Two finger blades and the gear sector that drives them are held together by this part, 12.3 mm from their common pivot. It passes through a stack 20.7 mm thick. From the front face:

- 0 to 3.5: front blade, aluminium
- 3.5 to 7.2: spacer
- 7.2 to 10.5: a loose 3 mm link on a clamped sleeve
- 10.5 to 14.2: spacer
- 14.2 to 17.2: driving sector
- 17.2 to 20.7: rear blade

All holes are 3.00 mm. At each end there is a 0.5 mm washer and a closed M3 nut with 3.8 mm of thread.

When the hand is forced open, the sector passes 1.8 kN into this part. Up to 1.3 kN of that crosses the link's gap to the front blade, and the link pushes on its sleeve with 0.9 kN. The parts must not shift against each other when the load reverses. Sweat reaches the ends. 400 a year.

This is a shear pin first and a clamp second. A common M3 screw would bear on its thread and leave play, so I make a stud with a ground 3.005 mm shank between two threaded ends.

At the sector it sees 1,800 N / 7.1 mm² = 254 MPa in shear. Across the 3.3 mm link gap, held at both sides, 1.3 kN bends it with 1,300 × 1.65 / 2.66 = 806 MPa, and the link adds up to 900 × 3.3 / 8 / 2.66 = 140 MPa. That calls for a hardened steel. Stainless 420 hardens and resists the sweat. It is turned, hardened and ground.

The stud is 27.9 mm long, so 3.6 mm stands out at each end: 0.5 for the washer and 3.1 in the nut, clear of its closed end. The M3 threads are 4.5 mm long and run 0.9 mm into each blade, so the nuts always clamp. The shank still fills the other 2.6 mm of each blade.

The shank, not the nuts, keeps the parts from shifting. A sliding shank of 2.98 mm would have 0.02 mm of play in each hole, and nuts that clamp with about 2 kN hold only 2 × 0.15 = 0.3 kN by friction, so under a larger load that reverses, sector and blade would shift by up to 0.04 mm. The shank is therefore 3.005 mm, 0.005 mm over the reamed holes, and the parts are pressed on it one by one. A reamer may cut up to 0.01 mm wide, which would lose the press, so each lot of studs is ground to its holes as gauged.

The model, in FreeCAD:

```python
"""Cross bolt. A hardened stud with a ground shank, M3 at both ends; it takes the sector's torque to the fingers.
z = 0 is its front end, 3.6 mm in front of the front blade's face; +z points to the rear."""

import FreeCAD as App
import Part
from FreeCAD import Vector

BOLT_PRESS = 0.005  # light press fit of the shank in the reamed holes, so that nothing shifts when the load reverses
M3 = 3
DIGIT_T = 3.5
FINGER_Y = -15.3
FRONT_SPACER_T, MIDDLE_SPACER_T, SECTOR_T = 7, 3.7, 3
MIDDLE_Y = FINGER_Y + DIGIT_T + FRONT_SPACER_T
SECTOR_Y = MIDDLE_Y + MIDDLE_SPACER_T
REAR_FINGER_Y = SECTOR_Y + SECTOR_T
BOLT_END, BOLT_THREAD = 3.6, 4.5
BOLT_L = REAR_FINGER_Y + DIGIT_T - FINGER_Y + 2 * BOLT_END
BOLT_CHAMFER = 0.4


def half_section(corners):
    """The face that a turned piece is revolved from."""
    points = [Vector(r, 0, z) for r, z in corners]
    return Part.Face(Part.makePolygon(points + points[:1]))


BOLT_SHANK = M3 + BOLT_PRESS
BOLT_SECTION = [(0, 0), (M3 / 2 - BOLT_CHAMFER, 0), (M3 / 2, BOLT_CHAMFER),
                (M3 / 2, BOLT_THREAD), (BOLT_SHANK / 2, BOLT_THREAD),
                (BOLT_SHANK / 2, BOLT_L - BOLT_THREAD), (M3 / 2, BOLT_L - BOLT_THREAD),
                (M3 / 2, BOLT_L - BOLT_CHAMFER), (M3 / 2 - BOLT_CHAMFER, BOLT_L), (0, BOLT_L)]

bolt = half_section(BOLT_SECTION).revolve(Vector(0, 0, 0), Vector(0, 0, 1), 360)

result = bolt
Part.show(result)
```
